The last shaft of a toy's clockwork carries a rubber brake fly and its pinion at about 1,400 rpm, with at most 4.3 N mm when the key is forced. Measured from the middle between the two motor plates, the fly has a 2.3 mm bore and lies from 0.4 to 9.4 mm to the right, the nylon pinion has a 1.92 mm bore and lies from 7.1 to 10.7 mm to the left; the left bearing is a 1.6 mm hole in a 0.7 mm steel plate whose inner face is at 11.3 mm, the right one a 1.7 mm acetal hole from 10.1 to 12.5 mm. The left plate is lowered over this and other upright shafts by hand, and 200,000 shafts are needed yearly.

The torque is tiny, so wear and assembly set the sizes. The pivots are 1.5 mm, small to keep friction low at 1,400 rpm. The shaft is cold headed from C10C and left bright, because the left pivot runs directly in sheet steel.

Each pivot ends 14.5 mm from the middle, well beyond its bearing, and is pointed over its last 1.5 mm. The points find the holes as the left plate comes down. The pivot shoulders leave 0.25 mm of end play at each side.

The fly is pressed on a 2.5 mm seat up to a 4 mm collar, which fixes its place at 0.4 mm. The pinion goes on from the other end, on a 2.0 mm seat, and stops at the step at 7.1 mm. Straight knurls on both seats, 2.5 and 2.0 mm over their crests, are to keep rubber and nylon from slipping. On a plain seat the fly could slip: its rubber squeezes the shaft with about 0.1 MPa, or 7 N over 71 mm², which at an oily friction of 0.2 and a radius of 1.25 mm holds only 1.8 of the 4.3 N mm. The knurls' grooves are 0.1 mm deep, and their 45° flanks hold 1.5 times the force that presses on them. If a third of the squeeze lies there, the fly holds over 5 N mm. That share is in doubt: at 0.1 MPa, rubber with a modulus of about 2 MPa bulges only some 0.1 / 2 × 0.2 = 0.01 mm into grooves 0.2 mm wide. So a fly on an oiled first shaft must be tried with 4.3 N mm. If it slips, a drop of instant glue on the degreased seat will hold it, as the glue has to bear only 4.3 / 1.25 = 3.4 N over 71 mm², or 0.05 MPa. The knurls are rolled after heading. They keep 0.4 mm away from collar and step, to leave the dies room, and end where the fly and the pinion end, so that the pivot shoulders stay smooth. Diameters only fall from the collar toward each end, which suits heading a step at a time.

The model, in CadQuery:

```python
"""Governor shaft, drawn along z: z = 0 is the middle between the motor plates, +z points to the left."""

from math import copysign
import cadquery as cq

FRAME_W = 24
PLATE_T = 0.7
END_PLAY = 0.25
INSIDE = FRAME_W / 2 - PLATE_T  # z of the left plate's inner face
PIVOT_D = 1.5
SEAT_D = 2
SHAFT_D = 2.5
COLLAR_D = 4
COLLAR_T = 0.8
PIVOT_PROUD = 2.5
POINT_L = 1.5
GOVERNOR_HUB_X = 7.1
CUP_WALL = 1.2
WEIGHT_X = -9.4
WEIGHT_L = 9
PINION_L = 3.6
KNURL_RIDGES = 8  # for each mm of diameter
KNURL_DEPTH = 0.1
KNURL_GAP = 0.4  # left plain beside the collar and the step


def turned(*points):
    """A solid of revolution about Z from (diameter, z) corners."""
    return cq.Workplane("XZ").polyline([(d / 2, z) for d, z in points]).close().revolve(360, (0, 0), (0, 1))


THRUST = INSIDE - END_PLAY  # z of the left pivot's shoulder; the right one lies CUP_WALL nearer the middle
PIVOT_END = FRAME_W / 2 + PIVOT_PROUD


def pivot(d, shoulder, end):
    """The corners of a pointed pivot, from its shoulder to the axis."""
    return [(d, shoulder), (d, end - copysign(POINT_L, end)), (d / 2, end), (0, end)]


def collar(shaft, d, end):
    """The corners of a collar that ends at that z."""
    return [(shaft, end - COLLAR_T), (d, end - COLLAR_T), (d, end), (shaft, end)]


def knurl(d, z0, z1):
    """The grooves of a straight knurl, d over its crests; their flanks stand at 45 degrees."""
    groove = (
        cq.Workplane("XY")
        .polyline([(-KNURL_DEPTH, 0), (KNURL_DEPTH, -2 * KNURL_DEPTH), (KNURL_DEPTH, 2 * KNURL_DEPTH)])
        .close()
        .extrude(z1 - z0)
        .val()
    )
    return (
        cq.Workplane("XY", origin=(0, 0, z0))
        .polarArray(d / 2, 0, 360, round(KNURL_RIDGES * d))
        .eachpoint(lambda loc: groove.moved(loc), True)
    )


GOVERNOR_SHAFT = [
    *pivot(PIVOT_D, CUP_WALL - THRUST, -PIVOT_END)[::-1], (SHAFT_D, CUP_WALL - THRUST), *collar(SHAFT_D, COLLAR_D, WEIGHT_X + WEIGHT_L + COLLAR_T),
    (SHAFT_D, GOVERNOR_HUB_X), (SEAT_D, GOVERNOR_HUB_X), (SEAT_D, THRUST), *pivot(PIVOT_D, THRUST, PIVOT_END),
]

result = (
    turned(*GOVERNOR_SHAFT)
    .cut(knurl(SHAFT_D, WEIGHT_X, WEIGHT_X + WEIGHT_L - KNURL_GAP))  # under the fly
    .cut(knurl(SEAT_D, GOVERNOR_HUB_X + KNURL_GAP, GOVERNOR_HUB_X + PINION_L))  # under the pinion
)
```
